This piece closes the front of a robot's chassis and is the first thing a buyer sees. The product is sold on its looks, and its side walls are polished copper.
- The side walls' outer faces are 186 mm apart and the walls are 51 mm high.
- Measured back from the side walls' front ends, each has two M3 threads at 11.5 mm, 12 and 39 mm above its lower edge, reached from outside.
- The floor runs 2 mm ahead of those ends. The deck above runs 4.5 mm ahead, and the front should finish flush with it.
- No holes or screws may show from the front.
- It ties the two side walls together at the front.
- Indoors, dry; 30 a year, with no dies.

To keep the face clean, the screws move round the corner. The wall is a shallow U of 2 mm copper, matching its neighbours, with a 24 mm return at each end that laps the outside of a side wall. It is 190 mm wide outside, which leaves 186 between the returns.

With its face flush with the deck, the inside stands 2.5 mm ahead of the side walls. That clears the floor by 0.5 mm and keeps the 2 mm inside bend radius off the side walls' ends.

The two 3.4 mm holes in each return sit 16 mm behind the face. That is more than 10 mm from the bend, so they can be laser-cut flat and stay round. The free corners are rounded by 2 mm. After folding, the piece is polished.

CAD program (CadQuery, mm):

```python
"""Front wall. The outer face is y = 0; the returns lap the side walls."""

import cadquery as cq

CLEAR = {2: 2.4, 2.5: 2.9, 3: 3.4, 4: 4.5}  # clearance holes by thread
SHEET = 2  # thickness; the copper is half hard
CHASSIS_W, CHASSIS_L, WALL_Z, WALL_H = 190, 314, 67, 51
WALL_TOP = WALL_Z + WALL_H
RETURN_L = 24
CORNER_Y, CORNER_Z = 141, (WALL_Z + 12, WALL_TOP - 12)


inside = (
    cq.Workplane("XY", origin=(0, SHEET, 0))
    .box(CHASSIS_W - 2 * SHEET, RETURN_L - SHEET, WALL_H, centered=(True, False, False))
    .edges("|Z and <Y")
    .fillet(SHEET)
)
holes = (
    cq.Workplane("YZ")
    .pushPoints([(CHASSIS_L / 2 - CORNER_Y, z - WALL_Z) for z in CORNER_Z])
    .circle(CLEAR[3] / 2)
    .extrude(CHASSIS_W, both=True)
)
wall = (
    cq.Workplane("XY")
    .box(CHASSIS_W, RETURN_L, WALL_H, centered=(True, False, False))
    .edges("|Z and <Y")
    .fillet(2 * SHEET)
    .cut(inside)
    .edges("|X and >Y")
    .fillet(2)
    .cut(holes)
)

result = wall
```
